- Carries the glass code disc of an optical encoder on the tail of a motor shaft.
- Datum: rear face of the last bearing's inner ring, which spans 6 to 8.9 mm diameter. The bearing's outer ring must not be touched.
- Shaft: 5.99 mm, ending 12.8 mm behind the datum. A flat, 0.5 mm deep, runs over its last 5 mm.
- Disc: 25.4 mm outside, 12 mm bore, 0.5 mm thick. Its front face belongs at 6.8 mm, in the middle of a 1.5 mm slot in the read head.
- The disc's track must be centred within 0.01 mm on the bore that fits the shaft, and the glass must not be stressed as the motor warms.
- A fixed plate with a 10 mm hole surrounds the shaft from 1.3 to 4.8 mm. The read head begins 8.2 mm from the axis.
- 4,000 rpm; 600 a year.

The disc's place along the shaft comes from one stop. An 8.4 mm nose rests on the bearing's inner ring only and passes the plate's hole with 0.8 mm all round. The disc seat is 6.8 mm behind its tip, so the glass has 0.5 mm on each side in the slot.

The seat is a flange of 15 mm, 1.5 mm thick. It offers a bonding ring 1.5 mm wide and stays 0.7 mm off the read head.

The pilot behind it is 11.8 mm for a 12 mm bore. That dry gap of 0.1 mm lets the track be centred under a microscope before the adhesive sets, and the warm hub can't press on the glass. The flange still outgrows the glass, by about 0.006 mm at its rim over 60 K (7.5 mm x 14 millionths per kelvin x 60), so the adhesive must be a flexible one, 0.05 mm thick, on the flange only. That thickness leaves 0.45 mm behind the glass in the slot.

An M3 set screw at 10.3 mm bears on the shaft's flat. The hub is 12.8 mm long, level with the shaft's end. It is turned from 6061-T6, with seat and 6 mm bore in one chucking.

The part in FreeCAD (millimetres):

```python
"""Encoder hub. Its nose stops on the tail bearing's inner ring, which sets the disc in the middle of the head's slot."""

import FreeCAD as App
import Part
from FreeCAD import Vector

FLANGE_T = 6.35
BODY_L = 52.05
PLATE_T = 5.6
ADAPTER_L = 30
HOUSING_L = 33
LEAD_IN = 0.3
PLATE_AT = FLANGE_T + BODY_L
ADAPTER_AT = PLATE_AT + PLATE_T
HOUSING_AT = ADAPTER_AT + ADAPTER_L
COVER_AT = HOUSING_AT + HOUSING_L
SPIGOT_H = 2
TAIL_BEARING = (6, 15, 5)
TAIL_BEARING_AT = 123.7
SHAFT_END = 141.5
SENSOR_HUB_D = 18
BASE_T = 4.5
BASE_AT = COVER_AT + SPIGOT_H
HEAD_SLOT = (2.5, 1.5)
HEAD_POCKET = 1
HEAD_AT = BASE_AT + BASE_T - HEAD_POCKET
DISC_T = 0.5
DISC_HUB_D = 12
DISC_NOSE_D = 8.4
DISC_FLANGE = (15, 1.5)
DISC_SCREW_Z = 10.3
DISC_PLAY = 0.2
DISC_AT = HEAD_AT + HEAD_SLOT[0] + (HEAD_SLOT[1] - DISC_T) / 2
DISC_HUB_AT = TAIL_BEARING_AT + TAIL_BEARING[2]
DISC_HUB_L = SHAFT_END - DISC_HUB_AT


def section(outline):
    """The half section through (diameter, z) points, to be revolved about Z."""
    points = [Vector(d / 2, 0, z) for d, z in outline]
    return Part.Face(Part.makePolygon(points + points[:1]))


def spigot(d, root, tip):
    """Section of a round step with a lead-in at its tip."""
    back = LEAD_IN if tip < root else -LEAD_IN
    return section([(0, root), (d, root), (d, tip + back), (d - 2 * LEAD_IN, tip), (0, tip)])


def recess(d, mouth, floor):
    """Section of a bore with a lead-in at its mouth."""
    inward = LEAD_IN if floor > mouth else -LEAD_IN
    return section([(0, mouth), (d + 2 * LEAD_IN, mouth), (d, mouth + inward), (d, floor), (0, floor)])


def set_screw_hole(z):
    return Part.makeCylinder(3 / 2, SENSOR_HUB_D, Vector(0, 0, z), Vector(1, 0, 0))


(flange_d, flange_t), seat = DISC_FLANGE, DISC_AT - DISC_HUB_AT
hub = Part.makeCylinder(DISC_NOSE_D / 2, seat)
hub = hub.fuse(Part.makeCylinder(flange_d / 2, flange_t, Vector(0, 0, seat - flange_t)))
hub = hub.fuse(spigot(DISC_HUB_D - DISC_PLAY, seat, DISC_HUB_L).revolve(Vector(0, 0, 0), Vector(0, 0, 1), 360))
hub = hub.removeSplitter()
hub = hub.cut(recess(TAIL_BEARING[0], 0, DISC_HUB_L).revolve(Vector(0, 0, 0), Vector(0, 0, 1), 360))
hub = hub.cut(set_screw_hole(DISC_SCREW_Z))

result = hub.removeSplitter()
Part.show(result)
```
